In each pole of a switch two copper bars grip fixed blades between them. When the bars are off the blades, something must keep them centred on their rotor and the right distance apart.
- Bars 4 mm thick, each with a 4.2 mm hole on the rotor's axis
- The blades' noses widen to 3.2 mm, and a ramp then leads up to 4 mm; the bars must arrive on the ramp
- Behind the rear bar the rotor has a 4.2 mm hole
- On the front bar stands a spring, 5.5 mm inside, pressing with 41 N; it must stay centred
- Bars and pin enter together through the rotor's window, 12.2 mm wide and 33 mm high, and then drop into place
- Indoors, greased contacts nearby
- 60,000 a year, six per switch

The distance between the bars decides whether they close properly. A collar 3.6 mm long sets it midway between the ramp's start at 3.2 mm and the full blade of 4 mm, so the bars land on the ramp and are spread by 0.4 mm.

The pin itself is 4 mm in diameter and runs through both bars. Behind the rear bar it stands out 3 mm into the rotor's hole, so a lift of just over 3 mm clears the edge. In front it reaches 3.4 mm into the spring and centres it.

The collar is 7 mm in diameter. The spring's 41 N on its 25 mm² ring is under 2 N/mm², so soft steel will do.

At this number cold heading from 4 mm wire wastes almost nothing. The collar takes 11 mm of wire, or 2.8 diameters, which would buckle in a single blow, so a first blow gathers it. The pin is zinc plated against rust.

The model, in CadQuery:

```python
"""Bar pin."""

import cadquery as cq

BAR_GAP = 3.6
BAR_PIN_D = 4
BAR_PIN_PROFILE = [(0, -7), (BAR_PIN_D / 2, -7), (BAR_PIN_D / 2, 0), (3.5, 0), (3.5, BAR_GAP), (BAR_PIN_D / 2, BAR_GAP), (BAR_PIN_D / 2, 11), (0, 11)]

result = (
    cq.Workplane("XZ")
    .polyline(BAR_PIN_PROFILE)
    .close()
    .revolve(360, (0, 0), (0, 1))
)
```
